Needed: a bracket that holds a toy robot's head upright on its neck.

Measure from the corner where the bracket's two outer faces meet; one lies down on the neck, the other stands against the head.
- Neck plate below: two rivets, 18 and 30 mm back from the corner.
- Face plate in front: two rivets, 18 and 30 mm up.
- Rivets sit in the kit's hole, 7.2 mm with 9.4 x 2 mm recesses at both ends, through 6 mm. They go in from above and from the front, and their barbs or collars fill the recesses.
- Other kit pieces may stand alongside on the 12 mm grid, so stay inside one row.

The head weighs little, but children will lift the whole robot by its hat: 5 N upwards, 15 mm in front of the upright face. Indoor use, 20,000 a year.

One row of the grid allows 12 mm. Both legs are 11.7 mm wide, because the upright's root is a little wider, and 6 mm thick as the rivets need. Each is 36 mm long with a rounded end.

The weak place is the first hole in the foot. Beside it stand 2.3 mm of material in the outer 2 mm layers and 4.5 mm between them, a section modulus of about 14 mm³. Lifting by the hat bends it with 5 x (15 + 18) = 165 N mm, or about 12 MPa. ABS takes that.

The corner has no holes for the first 13 mm, and a solid block there would sink. Both legs are cored from outside by pockets 7 mm wide and 3 mm deep, which keeps the inner corner closed.

It is injection moulded. The foot's holes draw with the mould, and two side cores form those in the upright. The upright's root is drafted so that the steel above the foot can pull away. That makes it up to 0.19 mm wider than the legs, or 11.9 mm, and leaves 0.1 mm to a plate or a second bracket alongside. Legs of 11.9 mm, the width of the kit's strips, would have a root of 12.09 mm, which is 0.09 mm more than the row allows: a plate alongside would clear it by less than 0.01 mm, and a second bracket would overlap it by 0.09 mm.

The part in build123d (millimetres):

```python
"""Neck angle."""

from functools import cache
from math import radians, tan
from build123d import *

PITCH = 12
LAYER = 6  # thickness of a plate
EDGE_GAP = 0.3  # between the legs of brackets side by side; their drafted roots take up 0.19 of it
EDGE_R = 0.4
HOLE_D, RECESS_D, RECESS_H = 7.2, 9.4, 2
SMALL_D, SMALL_RECESS_D, SMALL_RECESS_H = 4, 5.2, 0.8
LEAD_IN = 0.25
DRAFT = 0.6
HALF = (PITCH - EDGE_GAP) / 2  # from a hole to the plate's edge
ANGLE_CORING, ANGLE_ROOT = 7, 3.8
THIN_WALL = 1.5


def post(d, z0, z1, draft=DRAFT, end_r=0):
    """A round boss or core, d across at z0 and drafted toward z1, where its edge may be rounded."""
    end = d / 2 - abs(z1 - z0) * tan(radians(draft))
    with BuildPart() as part:
        with BuildSketch(Plane.XZ) as section:
            Polygon((0, z0), (d / 2, z0), (end, z1), (0, z1), align=None)
            if end_r:
                fillet(section.vertices().sort_by_distance((end, z1))[0], end_r)
        revolve(axis=Axis.Z)
    return part.part


def pad(w, y0, y1, z0, z1, r=0, draft=DRAFT, end_r=0):
    """A rib, pad or pocket, w wide from y0 to y1 at z0 and drafted toward z1, where its edges may be rounded."""
    with BuildPart() as part:
        with BuildSketch(), Locations((0, (y0 + y1) / 2)):
            RectangleRounded(w, y1 - y0, r) if r else Rectangle(w, y1 - y0)
        extrude(amount=abs(z1 - z0), taper=draft)
        if end_r:
            fillet(part.edges().group_by(Axis.Z)[-1], end_r)
        if z1 < z0:
            mirror(about=Plane.XY, mode=Mode.REPLACE)
    return part.part.moved(Pos(0, 0, z0))


@cache
def hole(d=HOLE_D, recess_d=RECESS_D, recess_h=RECESS_H, t=LAYER, ends=2):
    """A kit hole through a plate that lies about z = 0, recessed at the top or at both ends."""
    top = [(d / 2, t / 2 - recess_h), (recess_d / 2, t / 2 - recess_h), (recess_d / 2, t / 2 - LEAD_IN), (recess_d / 2 + LEAD_IN, t / 2), (0, t / 2)]
    bottom = [(r, -z) for r, z in reversed(top)] if ends == 2 else [(0, -t / 2), (d / 2, -t / 2)]
    with BuildPart() as part:
        with BuildSketch(Plane.XZ):
            Polygon(*bottom, *top, align=None)
        revolve(axis=Axis.Z)
    return part.part


def small_hole(t=LAYER, ends=2):
    return hole(SMALL_D, SMALL_RECESS_D, SMALL_RECESS_H, t, ends)


def leg_outline(rows, length):
    """One leg of an angle: square at the corner, where x = 0, and rounded at its end."""
    with BuildSketch() as outline:
        if rows == 1:
            with Locations((length - HALF, 0)):
                Circle(HALF)
            Rectangle(length - HALF, 2 * HALF, align=(Align.MIN, Align.CENTER))
        else:
            Rectangle(length, rows * PITCH - EDGE_GAP, align=(Align.MIN, Align.CENTER))
            fillet(outline.vertices().group_by(Axis.X)[-1], HALF)
    return outline.sketch


rows = 1
foot_holes = (1.5 * PITCH, 2.5 * PITCH)
upright_holes = (1.5 * PITCH, 2.5 * PITCH)

foot = Plane.XY.offset(LAYER / 2)
upright = Plane((LAYER / 2, 0, 0), x_dir=(0, 0, 1), z_dir=(1, 0, 0))
legs = [(foot, foot_holes, THIN_WALL), (upright, upright_holes, LAYER + 0.5)]
with BuildPart() as part:
    for plane, holes, _ in legs:
        with BuildSketch(plane):
            add(leg_outline(rows, holes[-1] + HALF))
        extrude(amount=LAYER / 2, both=True)
    flats = part.faces().filter_by(Axis.X) + part.faces().filter_by(Axis.Z)
    rims = {edge for face in flats if face.area > PITCH * LAYER * rows for edge in face.edges()}
    fillet([edge for edge in rims if not edge.is_interior], EDGE_R)
    if foot_holes[0] >= PITCH:  # the steel over the foot draws up along the upright's root, which is drafted
        flare = (PITCH - LAYER / 2) * tan(radians(DRAFT))
        half = (rows * PITCH - EDGE_GAP) / 2 + flare
        with Locations((LAYER - ANGLE_ROOT / 2 + flare, 0)):
            add(pad(ANGLE_ROOT, -half, half, LAYER / 2, PITCH, EDGE_R + flare))
    for plane, holes, blank in legs:
        with Locations(plane):
            if holes[0] < PITCH:  # half under the upright: recessed from below only
                with Locations((holes[0], 0)):
                    add([post(HOLE_D, -LAYER / 2, LAYER / 2), post(RECESS_D, -LAYER / 2, RECESS_H - LAYER / 2)], mode=Mode.SUBTRACT)
                continue
            with Locations((sum(holes) / 2, 0)):
                with GridLocations(PITCH, PITCH, len(holes), rows):
                    add(hole(), mode=Mode.SUBTRACT)
                if rows > 1:
                    add(small_hole(), mode=Mode.SUBTRACT)
            length = holes[0] - RECESS_D / 2 - THIN_WALL - blank
            if length > 0:  # the blank stretch at the corner is cored from outside
                with Locations((blank + length / 2, 0)), GridLocations(0, PITCH, 1, rows):
                    add(pad(length, -ANGLE_CORING / 2, ANGLE_CORING / 2, -LAYER / 2, 0, 0.5), mode=Mode.SUBTRACT)

result = part.part
```
